A steel track carries jack housings above the table of an assembly machine. This part holds up its entry end.

Heights are from the table, depths from the track's rear face.
- The track is 33 mm deep. Its underside must lie at 134 mm, and its rear face must be held square. It has an M5 thread in that face at 141 mm.
- The table has M5 threads 35 mm in front and 20 mm behind, and a 4 mm dowel, tight in the table, 30 mm behind. All are in one line.
- LEDs are pushed into the housings toward the rear. This end takes up to 170 N, at 150 mm.
- An air cylinder lies 19 mm behind the track's face, between 111 and 147 mm up. It is fitted after the track.
- Indoor use; 20 a year.

The track needs a level seat and a square face behind it, both tied to the table. I mill them in one profile from 12 mm 6061 plate and anodise it.

The seat is 16 mm deep. Behind it an upstand rises 14 mm above the seat, and one M5 screw draws the track against it. A relief in the corner, with 4.1 mm radii, keeps the track's edge off the cutter's radius.

The upstand is 10 mm thick. With 170 N acting 20.5 mm above its root, the stress is 170 x 20.5 / 200 = 17 MPa. Upstand and screw head together reach 15 mm back, 4 mm short of the cylinder. The price is that the cylinder comes off before this screw can be reached.

Below, the post is 35 mm deep and leans about 0.05 mm under the load. Toes 10 mm high take the two table screws, and the longer rear one also takes the dowel in a 4.02 mm hole.

CAD program (build123d, mm):

```python
"""Entry post. z = 0 is 148 mm above the table; y = 0 is 15 mm in front of the track's rear face, and y runs to the rear."""

import math
from functools import cache
from build123d import *

Y = Vector(0, 1, 0)
Z = Vector(0, 0, 1)
CLEARANCE = {3: 3.4, 4: 4.5, 5: 5.5, 6: 6.6, 8: 9, 12: 13.5}
COUNTERBORE = {3: 6.5, 4: 8, 5: 10, 6: 11, 8: 15}
DOWEL_FREE = 4.02
TABLE_Z = 780
TRACK_Z = 928
TRACK_SECTION = (-18, 15)
TRACK_UNDER = -14
POST_T, TOE, TOE_DOWEL, TRACK_UPSTAND, TRACK_SCREW_Z = 12, (16, 10, 10), 20, 25, -7  # toe: long, high, screw
TRACK_POSTS = {"End": (-196, (-10, 74)), "Press": (-128, (-10, 25)), "Entry": (200, (-10, 25))}  # x, front and rear


def about(width, middle=0):
    return (middle - width / 2, middle + width / 2)


def facing(at, way, x_way=None):
    """A place with its z along way."""
    return Plane(origin=Vector(at), x_dir=x_way, z_dir=way).location


def outline(corners):
    """A face through corners (u, v) or (u, v, radius)."""
    edges, ends = [], []
    for before, corner, after in zip(corners[-1:] + corners[:-1], corners, corners[1:] + corners[:1]):
        p = Vector(corner[:2])
        if len(corner) == 2 or not corner[2]:
            ends.append((p, p))
            continue
        a, b = (Vector(before[:2]) - p).normalized(), (Vector(after[:2]) - p).normalized()
        half = math.radians(a.get_angle(b)) / 2
        run, crown = corner[2] / math.tan(half), corner[2] / math.sin(half) - corner[2]
        ends.append((p + a * run, p + b * run))
        edges.append(Edge.make_three_point_arc(p + a * run, p + (a + b).normalized() * crown, p + b * run))
    edges += [Edge.make_line(a[1], b[0]) for a, b in zip(ends, ends[1:] + ends[:1]) if (a[1] - b[0]).length > 1e-6]
    return Face(Wire(edges))


def prism(plane, corners, span, mode=Mode.ADD):
    """An outline on Plane.XY, XZ or YZ, drawn out over span of the third axis."""
    way = Vector(*map(abs, plane.z_dir))
    extrude(Pos(way * span[0]) * (plane * outline(corners)), span[1] - span[0], dir=way, mode=mode)


def rods(d, points, way, length, mode=Mode.ADD):
    with Locations(*[facing(p, way) for p in points]):
        Cylinder(d / 2, length, align=(Align.CENTER, Align.CENTER, Align.MIN), mode=mode)


def drill(d, points, way, depth):
    rods(d, points, way, depth, Mode.SUBTRACT)


def clear(m, points, way, depth, sunk=0):
    """Holes for screws, counterbored if sunk."""
    drill(CLEARANCE[m], points, way, depth)
    if sunk:
        drill(COUNTERBORE[m], points, way, sunk)


def toe_screws(span):
    return (span[0] - TOE[2], span[1] + TOE[2])


TRACK_TABLE = TABLE_Z - TRACK_Z


def toed_plate(span, table, top, dowel=False):
    """An upright plate about x = 0 with a toe at the front and the rear; top: its corners from the rear to the front."""
    (front, rear), (long, high, _) = span, TOE
    heel = rear + (TOE_DOWEL + 5 if dowel else long)
    prism(Plane.YZ, [(front, table + high, 5), (front - long, table + high), (front - long, table), (heel, table), (heel, table + high), (rear, table + high, 5), *top], about(POST_T))
    clear(5, [(0, y, table) for y in toe_screws(span)], Z, high)
    if dowel:
        drill(DOWEL_FREE, [(0, rear + TOE_DOWEL, table)], Z, high)


def track_post(name):
    """The track lies on its seat and is drawn against its upstand."""
    (front, rear), back, step = TRACK_POSTS[name][1], TRACK_SECTION[1], TRACK_UNDER - 10
    behind = [(rear, step), (TRACK_UPSTAND, step, 5)] if rear > TRACK_UPSTAND else []
    relief = [(back, TRACK_UNDER - 4.5, 4.1), (back - 9, TRACK_UNDER - 4.5, 4.1), (back - 9, TRACK_UNDER)]
    toed_plate((front, rear), TRACK_TABLE, [*behind, (TRACK_UPSTAND, 0), (back, 0), *relief, (front, TRACK_UNDER)], dowel=True)
    clear(5, [(0, TRACK_UPSTAND, TRACK_SCREW_Z)], -Y, TRACK_UPSTAND - back)


@cache
def make_entry_post():
    with BuildPart() as p:
        track_post("Entry")
    return p.part


result = make_entry_post()
```
